- Carries the mapping camera of a survey drone on four rubber dampers above the belly hatch. 40 a year.
- Datum: the lens axis; x aft, y to the right.
- The camera's base is 56 x 56 mm, with two M3 threads at x ±24. Its lens barrel is 36 mm across and projects 9 mm downward.
- The dampers are self-adhesive, 8 mm across and 10 mm high, and stick to the hatch at x ±27, y ±25.
- Tray and camera pass through the body's opening with the hatch: the edges lie at x 35 and y ±33. A rangefinder stands ahead, at x -37.
- Payload up to 1 kg at 3.8 g, so 37 N.
- Motor vibration; 0 to 40 °C; some damp.

This is a flat plate with holes, so I rout it from 2 mm phenolic laminate. It needs no tooling, is lighter than aluminium of the same thickness, and gives the dampers' adhesive a flat face.

The plate is 66 x 62 mm with 5 mm corners. That leaves 2 mm to the opening at the rear and sides, and 4 mm to the rangefinder. The damper centres lie 6 mm from the edges, so each 8 mm pad is fully backed.

The thickness can stay at 2 mm because the dampers' centres lie under the camera's own base. The 37 N goes almost straight down, about 9 N to each, and hardly bends the tray.

A 37 mm hole clears the lens barrel by 0.5 mm all round. Two 3.4 mm holes at x ±24 take the camera's screws from below, with nearly 4 mm of laminate between each and the lens hole.

The part in build123d (millimetres):

```python
"""Camera tray."""

from build123d import *

CAMERA_TRAY = (66, 62)
CAMERA_SCREWS = 48
THIN_TRAY = 2
CLEAR = {2: 2.4, 3: 3.4, 4: 4.5, 5: 5.5, 6: 6.6}  # clearance holes
CUT = Mode.SUBTRACT


def pair(distance):
    return [(-distance / 2, 0), (distance / 2, 0)]


with BuildPart() as tray:
    with BuildSketch():
        RectangleRounded(*CAMERA_TRAY, 5)
        Circle(18.5, mode=CUT)
        with Locations(pair(CAMERA_SCREWS)):
            Circle(CLEAR[3] / 2, mode=CUT)
    extrude(amount=THIN_TRAY)

result = tray.part
```
